In a motor-driven levelling leg a geared nut turns on the spot, and this part holds the nut's ball bearing and takes its upward thrust. Heights count from the top of the mounting plate, with the leg's axis as centre. The bearing is 19 mm outside and 5 mm wide, and lies from 6 to 11 mm. Below it a gear wheel of 28 mm turns between 1 and 5 mm. The leg's 6 mm screw rises through the middle to 17 mm. The plate offers two flat pads of 9 mm, each with an M3 thread in its middle, 19 mm to either side of the axis, and a circuit board lies 18 mm above it. Thrust is 11 N in normal use and about 150 N when the motor stalls. The space is dry. With two legs in each instrument, 8,000 are needed a year.

At 8,000 a year a small die-casting in A380 beats milling a bridge from solid, and only the fits are machined. Feet, bearing seat and holes are cut in one set-up, so the bearing stands square to the plate.

A ring of 26 mm carries the bearing in a bore of 18.99 mm, a light press. Above it a 2 mm shoulder with a 16.5 mm hole takes the thrust on the outer ring and lets the leg's screw through. Two posts come down to the pads, with 3.4 mm holes for long M3 screws. The posts taper with the casting's draft and clear the gear wheel by 1.4 mm.

The weakest section is across the middle of the ring. At a stall, 75 N × 19 mm = 1,425 N mm on two walls of about 3.3 × 7 mm gives 26 MPa, against a yield of about 160. The top is at 13 mm, which leaves room for screw heads under the board.

The part in CadQuery (millimetres):

```python
"""Nut bridge. The leg's axis is z, and the top of the mounting plate lies at z = 58 (DECK_TOP)."""

from math import radians, tan
import cadquery as cq

CAST_DRAFT = 2
DECK_TOP = 58
NUT_BEARING_Z = 64
BRIDGE_TOP = 71
BRIDGE_X = 19
BRIDGE_HOLE = 16.5
PRESS = 0.02  # the bearing's seat is half of this under size


def slope(angle):
    return tan(radians(angle))


def boss(x, d, end):
    """A round boss, d across at the bridge's top, that narrows by the draft on its way down to end."""
    high = BRIDGE_TOP - end
    return cq.Workplane(
        obj=cq.Solid.makeCone(
            d / 2, d / 2 - high * slope(CAST_DRAFT), high, cq.Vector(x, 0, BRIDGE_TOP), cq.Vector(0, 0, -1)
        )
    )


def bridge_casting():
    top = cq.Plane(origin=(0, 0, BRIDGE_TOP), xDir=(1, 0, 0), normal=(0, 0, -1))
    bar = cq.Workplane(top).rect(2 * BRIDGE_X, 7.2).extrude(4.5, taper=2.5)
    bridge = boss(0, 26, NUT_BEARING_Z).union(bar)
    for x in (-BRIDGE_X, BRIDGE_X):
        bridge = bridge.union(boss(x, 7.8, DECK_TOP))
    return bridge


def make_nut_bridge():  # carries the nut's bearing, and with it the instrument's weight
    seat = cq.Workplane("XY", origin=(0, 0, NUT_BEARING_Z)).circle((19 - PRESS / 2) / 2).extrude(5)  # bearing 6800
    holes = (
        cq.Workplane("XY", origin=(0, 0, DECK_TOP - 1))
        .pushPoints([(-BRIDGE_X, 0), (BRIDGE_X, 0)])
        .circle(3.4 / 2)
        .pushPoints([(0, 0)])
        .circle(BRIDGE_HOLE / 2)
        .extrude(BRIDGE_TOP - DECK_TOP + 2)
    )
    seat_rim = cq.selectors.BoxSelector(
        (-10, -10, NUT_BEARING_Z - 0.1), (10, 10, NUT_BEARING_Z + 0.1), boundingbox=True
    )
    return bridge_casting().cut(seat).cut(holes).edges(seat_rim).chamfer(0.4)


result = make_nut_bridge()
```
